Please design the pin that joins a robot's forearm lever to the rod that works it. Zero is the near face of the lever's boss, with the pin's free end positive. The iron boss is 60 mm through, bored 50 mm, and has eight M8 threads on a 90 mm circle in its near face.

Beyond it the pin carries a stack of bearing rings and spacers of 50 mm bore, from +60 to +140 mm. A loose washer and an M16 screw at the free end must clamp that stack against the boss. The rod pulls at +100 mm, square to the pin, with up to 100 kN at the drive's peak and about 55 kN in steady holding. The bearings do the turning; the pin must not. We build 300 a year.

The pin is a cantilever of 40 mm from the boss's far face to the rod's middle. At 100 kN it bends to 100,000 × 40 / 12,272 = 326 MPa, and the M16 screw's pull adds about 66. The bearings fix the diameter at 50 mm, so the material has to carry it: tempered 42CrMo4, which yields from about 550 MPa in bar thick enough for the flange. It is turned from bar and the journal is ground. The wheel can't finish a sharp corner between journal and flange, and any radius left there would hold the flange off the boss by up to its own size. So the journal has a relief groove at the flange, 3 mm wide and 1 mm deep, with a 1 mm radius at the flange and 0.5 mm at the other side. The rod hardly bends the pin there, and the M16 screw's pull makes 66 × (50 / 48)² = 72 MPa in it.

A flange of 115 mm by 12 mm bears on the near face and takes the reaction of the end screw, so boss and ring stack are squeezed between flange and washer. Eight M8 screws stop the pin turning; their heads lie in counterbores 6 mm deep.

The free end stops at 139.2 mm, 0.8 mm short of the stack, so the washer presses on the rings. The M16 thread is 32 mm deep and ends well outside the section at the boss face, where bending is greatest.

The model, in build123d:

```python
"""Tail pin. The near face of the lever's boss, the brief's zero, lies at z = 50 here; the free end points to +Z."""

import math
from collections import namedtuple
from build123d import *

ROD_Y = 150
LEAD_IN = 0.8
PITCH = {3: 0.5, 4: 0.7, 5: 0.8, 6: 1, 8: 1.25, 10: 1.5, 12: 1.75, 16: 2, 20: 2.5, 24: 3}
CLEAR = {3: 3.4, 4: 4.5, 5: 5.5, 6: 6.6, 8: 9, 10: 11, 12: 13.5, 16: 17.5, 20: 22, 24: 25}
SINK = {6: 11, 8: 15, 10: 18, 12: 20, 16: 26, 20: 33}
WAY = {"+X": (1, 0, 0), "-X": (-1, 0, 0), "+Y": (0, 1, 0), "-Y": (0, -1, 0), "+Z": (0, 0, 1), "-Z": (0, 0, -1)}


def polar(r, angle):
    return r * math.cos(math.radians(angle)), r * math.sin(math.radians(angle))


def ring(r, count, first=0):
    return [polar(r, first + 360 * k / count) for k in range(count)]


def rect(x0, x1, y0, y1, r=0):
    return [(x0, y0, r), (x1, y0, r), (x1, y1, r), (x0, y1, r)]


def bends(corners, inset=0):
    """For corners (x, y, radius), moved in by inset: where each corner's arc starts, its middle and its end."""
    points = [Vector(c[0], c[1]) for c in corners]
    hand = math.copysign(1, sum(a.cross(b).Z for a, b in zip(points, points[1:] + points[:1])))
    rows = []
    for k, (point, corner) in enumerate(zip(points, corners)):
        a, b = (point - points[k - 1]).normalized(), (points[(k + 1) % len(points)] - point).normalized()
        turn = math.atan2(a.cross(b).Z, a.dot(b))
        point += Vector(0, 0, hand).cross(a + b) * (inset / (1 + a.dot(b)))
        radius = max(corner[2] - inset * math.copysign(1, turn * hand), 0.4) if len(corner) > 2 and corner[2] else 0
        rows.append((point, a, b, abs(turn), radius * math.tan(abs(turn) / 2)))
    room = [min(1, 0.99 * (p[0] - q[0]).length / max(p[4] + q[4], 1e-9)) for p, q in zip(rows, rows[1:] + rows[:1])]
    arcs = []
    for k, (point, a, b, turn, reach) in enumerate(rows):
        reach *= min(room[k - 1], room[k])
        arcs.append((point - a * reach, point + (b - a).normalized() * reach * math.tan(turn / 4) if reach else None, point + b * reach))
    return arcs


def outline(corners, inset=0):
    """The face inside a polygon with rounded corners."""
    arcs, sides = bends(corners, inset), []
    for (start, middle, end), following in zip(arcs, arcs[1:] + arcs[:1]):
        if middle is not None:
            sides.append(Edge.make_three_point_arc(start, middle, end))
        sides.append(Edge.make_line(end, following[0]))
    face = Face(Wire(sides))
    return face if face.normal_at().Z > 0 else outline(corners[::-1], inset)


def point_on(way, level, spot=(0, 0)):
    """A spot on the plane square to way: (y, z) for X, (x, z) for Y, (x, y) for Z."""
    k = "XYZ".index(way[1])
    return Vector(*spot[:k], level, *spot[k:])


def facing(way, level=0, spot=(0, 0)):
    return Location(Plane(point_on(way, level, spot), x_dir=(0, 1, 0) if way[1] == "X" else (1, 0, 0), z_dir=WAY[way]))


def turned(profile):
    """Corners (r, z, radius) revolved about Z."""
    with BuildPart() as part:
        with BuildSketch(Plane.XZ):
            add(outline(profile))
        revolve(axis=Axis.Z)
    return part.part


def stairs(start, steps):
    ends = [start] + [z for _, z in steps]
    return [(d / 2, z) for k, (d, _) in enumerate(steps) for z in ends[k:k + 2]]


def stepped(start, outside, inside=None, lead=LEAD_IN):
    """The profile of a turned piece from steps (diameter, end), with a lead-in on every outer corner."""
    return broken(stairs(start, outside) + stairs(start, inside or [(0, outside[-1][1])])[::-1], lead)


def broken(corners, lead=LEAD_IN):
    """A profile with its square outer corners chamfered."""
    points, profile = [Vector(*c) for c in corners], []
    for k, point in enumerate(points):
        a, b = point - points[k - 1], points[(k + 1) % len(points)] - point
        size = min(lead, a.length / 2.5, b.length / 2.5)
        square = point.X > 0 and a.normalized().cross(b.normalized()).Z > 0.999
        profile += [point - a.normalized() * size, point + b.normalized() * size] if square else [point]
    return [(round(p.X, 3), round(p.Y, 3)) for p in profile]


Cut = namedtuple("Cut", "kind way level spots d depth free lead")
CENTRE = [(0, 0)]
ABOVE = 8  # a feature clears this much over its plane


def drilled(way, level, d, depth, spots=CENTRE):
    return Cut("drill", way, level, spots, d, depth, 0, 0)


def sunk(way, level, d, depth, spots=CENTRE):
    return Cut("sink", way, level, spots, d, depth, 0, 0)


def tapped(way, level, m, depth, spots=CENTRE, pitch=0):
    return Cut("tap", way, level, spots, m, depth, 0, pitch or PITCH[m])


def pilot_hole(cut):
    """Diameter and full depth of the drill that goes first."""
    if cut.kind == "tap":
        return cut.d - cut.lead, cut.depth + 3 * cut.lead
    return (cut.d - (0.15 if cut.d < 13 else 0.25), cut.depth + cut.lead) if cut.kind == "ream" else (cut.d, cut.depth)


def cutter(cut):
    """What a feature takes away, standing on its own plane."""
    r, floor = cut.d / 2, -cut.depth
    if cut.kind == "collar":
        return turned([(r, floor), (cut.free / 2, floor), (cut.free / 2, ABOVE), (r - cut.lead, ABOVE), (r - cut.lead, 0), (r, -cut.lead)])
    if cut.kind == "seat" and cut.lead:
        return turned([(0, floor), (r, floor), (r, -cut.lead), (r + cut.lead, 0), (r + cut.lead, ABOVE), (0, ABOVE)])
    if cut.kind in ("face", "seat", "sink"):
        return turned(rect(0, r, floor, ABOVE))
    d, depth = pilot_hole(cut)
    wider = [(d / 2, floor)] * (depth > cut.depth) + [(r, floor)] * (d < cut.d)
    return turned([(0, -depth - 0.3 * d), (d / 2, -depth), *wider, (r, ABOVE), (0, ABOVE)])


def places(cut, lift=0):
    return [facing(cut.way, cut.level, spot) * Pos(0, 0, lift) for spot in cut.spots]


def machine(cuts):
    """Takes the features off the part that is being built."""
    tools = []
    for cut in cuts.values():
        tool = cutter(cut)
        tools += [place * tool for place in places(cut)]
    if tools:
        add(tools, mode=Mode.SUBTRACT)


PIVOT_FACE = 110
ROD_PIN_D = 50
TAIL_NEAR = 50
TAIL_PIN_BOLTS = ring(45, 8)
ROD_FAR = 2 * ROD_Y - PIVOT_FACE
GROOVE_D, GROOVE_W = ROD_PIN_D - 2, 3  # the grinding wheel runs out in this groove, and the flange lies flat on the boss
TAIL_PIN = stepped(TAIL_NEAR - 12, [(115, TAIL_NEAR), (GROOVE_D, TAIL_NEAR + GROOVE_W), (ROD_PIN_D, ROD_FAR - 0.8)])
TAIL_PIN = [(r, z, 1 if z == TAIL_NEAR else 0.5) if r == GROOVE_D / 2 else (r, z) for r, z in TAIL_PIN]  # radii in the groove's floor
TAIL_PIN_CUTS = {"bolts": drilled("-Z", TAIL_NEAR - 12, CLEAR[8], 13, TAIL_PIN_BOLTS), "heads": sunk("-Z", TAIL_NEAR - 12, SINK[8], 6, TAIL_PIN_BOLTS), "end screw": tapped("+Z", ROD_FAR - 0.8, 16, 32)}
blank = turned(TAIL_PIN)
cuts = TAIL_PIN_CUTS

with BuildPart() as part:
    add(blank)
    machine(cuts)

result = part.part
```
